- Covers and seals the fixed joint between a robot's elbow and forearm, and comes off when the joint is unscrewed.
- It sits in a groove round the arm: floor 97 mm across, 24 mm wide, with 104 mm skin on both sides.
- Measured from the elbow-side flank, twelve recesses and one 5 mm slot interrupt the floor between 0.25 and 11 mm. Each recess is 11 mm wide and holds a screw head that ends 0.2 mm below the floor. From 11 to 24 mm the floor is unbroken.
- It goes on after the wrist, over joints up to 86 mm thick and 125 mm long.
- The two sides don't move against each other. The only load is what fitting it takes.
- People touch it; it needs a smooth outside with nothing to catch on.
- IP54, 0 to 50 °C.
- 600 a year.

A band that hides screws and still comes off by hand should be one endless elastic ring, with no clasp or seam. Silicone stretches easily and stays soft over the whole temperature range.

To get into the groove, its bore has to pass the wrist joints and then the 104 mm skin. I mould the bore at 96.4 mm, which is 303 mm round. A wrist joint is at most 2 x (86 + 125) = 422 mm round, so the band stretches by up to 39 % there, which silicone bears easily, and by 8 % over the skin. It keeps 0.6 % on the 97 mm floor at 20 °C. Silicone grows by about 0.025 % per degree more than the aluminium arm, so at about 45 °C that grip is gone, and the groove's flanks alone hold the band.

The recesses break the floor on one side, so the grip there can't seal alone. The band is therefore 24.6 mm wide for a 24 mm groove, and its edges press on both flanks all round.

The outside is moulded at 104 mm, the skin's size, and swells to 104.8 in the middle. Stretched on, its soft edges stand about 0.3 mm over the skin, too little to catch on. The section is plain, so it is pressed in a shut mould and peeled off the core.

The part in build123d (millimetres):

```python
"""Forearm band. Z runs along the forearm from the elbow's axis; the groove's elbow-side flank is at 71."""

from types import SimpleNamespace
from build123d import *

LEAD = 0.5  # lead-in chamfer
SLIP = 0.02  # on the radius, off the shaft: slip fits
SOFT_GRIP = 0.3  # how far the band's bore and each of its edges press into the groove


def spaced(count, first=0):
    return [first + k * 360 / count for k in range(count)]


class Coupling(SimpleNamespace):
    """A lip over a spigot, under a band. Radial screws clamp it. A dowel in the spigot slides into an open slot of the lip and clocks it, so any joint fits any link of its size"""

    def __init__(self, **sizes):
        super().__init__(**sizes)
        self.seat_r = self.lip_r - self.screw - 0.2
        self.angles = spaced(self.count, 180 / self.count)
        self.dowel_tip_r = self.lip_r - LEAD - self.dowel[1]
        self.dowel_hole = self.bore_r - self.dowel_tip_r + LEAD
        self.slot_wide = self.dowel[0] + 2 * SLIP
        self.slot_floor = (self.gap - self.dowel[0]) / 2 - LEAD


FOREARM_SEAM = Coupling(lip_r=48.5, bore_r=41.5, gap=8, lip=11, spigot=12, collar=2, screw=4, length=10, count=12, dowel=(5, 12))
BEND_R = 52
FOREARM_BAND = (71, 95)


def section(points):
    """A closed outline of (radius, height) on XZ. A point marked "arc" lies on an arc between its neighbours."""
    with BuildSketch(Plane.XZ) as sketch:
        with BuildLine():
            for before, here, after in zip(points, points[1:] + points[:1], points[2:] + points[:2]):
                if here[-1] == "arc":
                    ThreePointArc(before, here[:2], after)
                elif before[-1] != "arc":
                    Line(before, here)
        make_face()
    return sketch.sketch


def wide_band_outline(c, r, span, crown=0.4):
    low, high, bore = span[0] - SOFT_GRIP, span[1] + SOFT_GRIP, c.lip_r - SOFT_GRIP
    return [(bore, low), (r, low), (r + crown, sum(span) / 2, "arc"), (r, high), (bore, high)]


with BuildPart() as band:
    revolve(section(wide_band_outline(FOREARM_SEAM, BEND_R, FOREARM_BAND)), Axis.Z)

result = band.part
```
